Three planet gears drive this output shaft of a reducer; from the mounting face (z = 0, positive toward the motor) it ends at z = −26 in a 10 h7 stub, 23 mm usable, with a 3 × 3 × 16 mm key and an M3 end thread. It runs in 12 mm bore bearings at z = 1.5 to 9.5, with a 0.5 mm shim and a 1 mm circlip in front, and at z = 30.5 to 35.5; each planet, 14.82 mm across and 8.4 mm wide with a 0.76 mm washer on either side, sits at z = 21.9 and 9 mm radius on a 4.01 mm pin 17 mm long, round a central pinion with a 5.8 mm stem that enters from behind to z = 17.7. Room is 19 mm across up to z = 11.2, then 28 mm to z = 30.5, but at z = 13.5 screw tips stand 13.8 mm from the axis; loads are 8 N m, 200 N axially and 200 N radially at z = −14.5, for 1,800 a year.

At 8 N m each pin takes 8,000 / 27 = 296 N, and a pin held at one end would lean and tilt its gear. So I make a cage with a cheek on each side of the planets, in one piece with the shaft.

It is turned from tempered 42CrMo4 bar. Three windows are milled from the side, the journals are ground between centres, and pin holes and keyway are then cut from the ground journal. Beside its keyway the stub sees about 75 MPa in torsion.

The cage is 27 mm across, stepped down to 25 mm under the screw tips. Its windows are 17 mm wide and 10.2 mm long, which leaves planet and washers 0.28 mm of end play; the metal between them forms three posts. The pin holes are 3.985 mm, a press fit, reamed in line in both cheeks. They end on a floor in the 4.8 mm front cheek, so a pin on its stop is flush behind. A 7 mm bore lets the pinion in.

The model, in FreeCAD:

```python
"""Carrier shaft. Output shaft and planet cage in one piece; z = 0 lies in the mounting face."""

import math
import FreeCAD as App
import Part
from FreeCAD import Vector

BREAK = 0.2  # the bore runs this far past the windows into the front cheek
EDGE = 0.3  # chamfer
LEAD = 0.5  # lead-in of spigots and seats
MODULE = 0.3
SUN_TEETH = 12
PLANET_TEETH = 48
PLANETS = 3
ORBIT_R = MODULE * (SUN_TEETH + PLANET_TEETH) / 2
BEARING_BORE = 12
FRONT_BEARING_W = 8
CARRIER_BEARING_W = 5
JOURNAL_D = BEARING_BORE + 0.005
SHAFT_CLIP_T, SHAFT_GROOVE_W = 1, 1.1  # DIN 471
SHAFT_GROOVE_D = 11.5
SHIM_T = 0.5
LIP_T = 1.5
SHAFT_D = 10 - 0.01
SHAFT_OUT = 26  # from the mounting face
SHAFT_L = 23
SHAFT_FILLET = 0.4
KEY_W, KEY_L, KEYWAY_DEPTH = 3, 16, 1.8  # DIN 6885 A
KEYWAY_W = KEY_W - 0.02  # P9
KEY_END = 4  # from the shaft's end
END_THREAD_D, END_THREAD_PITCH, END_THREAD_L, END_DRILL_L = 3, 0.5, 9, 10.5
CENTRE_D = 4  # 60 degree centre
FRONT_SHOULDER_D, FRONT_SHOULDER_L = 15, 2.5
CARRIER_HUB_D, CARRIER_HUB_L = 25, 3.3  # passes under the body screws' tips
CARRIER_D = 27
FRONT_CHEEK_T, REAR_CHEEK_T = 4.8, 3
WINDOW_W, WINDOW_L, WINDOW_R = 17, 10.2, 2.5  # leaves planet and washers 0.28 of end play
WINDOW_FLOOR = 1.2  # from the axis
REAR_SHOULDER_D, REAR_SHOULDER_L = 13.6, 0.5
CARRIER_BORE, REAR_CENTRE_D = 7, 8  # lets the sun in; its mouth is the second centre
NEEDLE_BORE = 4
PIN_D = NEEDLE_BORE + 0.01  # ground in two grades, 0.004 over and under, that leave the needles 0.012 of play at most
PIN_L = 17  # flush with the rear cheek when it stands on the floor of its hole
PIN_HOLE_D = PIN_D - 0.025  # H7, a press fit on either grade; reamed through both cheeks in line
PIN_SPOT_D, PIN_DRILL_D, PIN_UNREAMED_L = 4.3, 3.8, 0.5
PIN_VENT_D = 2.5  # lets air and grease out, and takes a drift
FRONT_BEARING_AT = LIP_T
SHOULDER_AT = FRONT_BEARING_AT + FRONT_BEARING_W
SHAFT_CLIP_AT = FRONT_BEARING_AT - SHIM_T - SHAFT_CLIP_T
CARRIER_AT = SHOULDER_AT + FRONT_SHOULDER_L
WINDOW_AT = CARRIER_AT + FRONT_CHEEK_T
CAGE_END = WINDOW_AT + WINDOW_L + REAR_CHEEK_T
CARRIER_BEARING_AT = CAGE_END + REAR_SHOULDER_L
CARRIER_END = CARRIER_BEARING_AT + CARRIER_BEARING_W
KEY_AT = -SHAFT_OUT + KEY_END + KEY_L / 2

UP, DOWN = Vector(0, 0, 1), Vector(0, 0, -1)


def section(*corners):
    """Half section of a turned piece. A corner is (diameter, z), (diameter, z, chamfer) or (diameter, z, 0, radius)."""
    points = [Vector(d / 2, 0, z) for d, z, *_ in corners]
    edges = []
    last = points[-1]
    for i, (d, z, *edge) in enumerate(corners):
        point = points[i]
        size = max(edge, default=0)
        back = (points[i - 1] - point).normalize()
        ahead = (points[(i + 1) % len(points)] - point).normalize()
        start, end = point + back * size, point + ahead * size
        edges.append(Part.LineSegment(last, start).toShape())
        if len(edge) == 2:  # fillet of a square corner
            middle = point + (back + ahead) * (size * (1 - math.sqrt(0.5)))
            edges.append(Part.Arc(start, middle, end).toShape())
        elif edge:
            edges.append(Part.LineSegment(start, end).toShape())
        last = end
    return Part.Face(Part.Wire(edges))


def polar(r, degrees):
    return r * math.cos(math.radians(degrees)), r * math.sin(math.radians(degrees))


PLANET_ANGLES = [90 + k * 360 / PLANETS for k in range(PLANETS)]
PIN_PLACES = [polar(ORBIT_R, angle) for angle in PLANET_ANGLES]

step, hub_end, taper = SHAFT_L - SHAFT_OUT, CARRIER_AT + CARRIER_HUB_L, 2 * math.tan(math.radians(30))
shaft = section(
    (0, CENTRE_D / taper - SHAFT_OUT), (CENTRE_D, -SHAFT_OUT), (SHAFT_D, -SHAFT_OUT, LEAD), (SHAFT_D, step, 0, SHAFT_FILLET),
    (JOURNAL_D, step, EDGE), (JOURNAL_D, SHOULDER_AT), (FRONT_SHOULDER_D, SHOULDER_AT), (FRONT_SHOULDER_D, CARRIER_AT),
    (CARRIER_HUB_D, CARRIER_AT, EDGE), (CARRIER_HUB_D, hub_end), (CARRIER_D, hub_end, EDGE), (CARRIER_D, CAGE_END, EDGE),
    (REAR_SHOULDER_D, CAGE_END), (REAR_SHOULDER_D, CARRIER_BEARING_AT), (JOURNAL_D, CARRIER_BEARING_AT), (JOURNAL_D, CARRIER_END, EDGE),
    (REAR_CENTRE_D, CARRIER_END), (CARRIER_BORE, CARRIER_END - (REAR_CENTRE_D - CARRIER_BORE) / taper),
    (CARRIER_BORE, WINDOW_AT - BREAK), (0, WINDOW_AT - BREAK)).revolve(Vector(0, 0, 0), UP, 360)

# planet windows
window = Part.makeBox(CARRIER_D / 2, WINDOW_W, WINDOW_L, Vector(WINDOW_FLOOR, -WINDOW_W / 2, WINDOW_AT))
window = window.makeFillet(WINDOW_R, [e for e in window.Edges if e.BoundBox.XLength > 1])
for angle in PLANET_ANGLES:
    shaft = shaft.cut(window.rotated(Vector(0, 0, 0), UP, angle))

# clip groove
groove_at = Vector(0, 0, SHAFT_CLIP_AT)
groove = Part.makeCylinder(BEARING_BORE, SHAFT_GROOVE_W, groove_at)
groove = groove.cut(Part.makeCylinder(SHAFT_GROOVE_D / 2, SHAFT_GROOVE_W, groove_at))
shaft = shaft.cut(groove)

# keyway, drawn on its floor
floor, half = SHAFT_D / 2 - KEYWAY_DEPTH, KEYWAY_W / 2
low, high = KEY_AT - KEY_L / 2, KEY_AT + KEY_L / 2
keyway = Part.Wire([
    Part.LineSegment(Vector(half, floor, low + half), Vector(half, floor, high - half)).toShape(),
    Part.Arc(Vector(half, floor, high - half), Vector(0, floor, high), Vector(-half, floor, high - half)).toShape(),
    Part.LineSegment(Vector(-half, floor, high - half), Vector(-half, floor, low + half)).toShape(),
    Part.Arc(Vector(-half, floor, low + half), Vector(0, floor, low), Vector(half, floor, low + half)).toShape(),
])
shaft = shaft.cut(Part.Face(keyway).extrude(Vector(0, 2 * KEYWAY_DEPTH, 0)))

# end thread
end = Vector(0, 0, -SHAFT_OUT)
shaft = shaft.cut(Part.makeCylinder(END_THREAD_D / 2, END_THREAD_L, end))
shaft = shaft.cut(Part.makeCylinder((END_THREAD_D - END_THREAD_PITCH) / 2, END_DRILL_L, end))

# pin holes
spot_depth = PIN_SPOT_D / 2 / math.tan(math.radians(118 / 2))
for x, y in PIN_PLACES:
    place = Vector(x, y, CAGE_END)
    shaft = shaft.cut(Part.makeCylinder(PIN_HOLE_D / 2, PIN_L - PIN_UNREAMED_L, place, DOWN))
    shaft = shaft.cut(Part.makeCone(PIN_SPOT_D / 2, 0, spot_depth, place, DOWN))
    shaft = shaft.cut(Part.makeCylinder(PIN_DRILL_D / 2, PIN_L, place, DOWN))
    shaft = shaft.cut(Part.makeCylinder(PIN_VENT_D / 2, CAGE_END - SHOULDER_AT, place, DOWN))

result = shaft.removeSplitter()
Part.show(result)
```
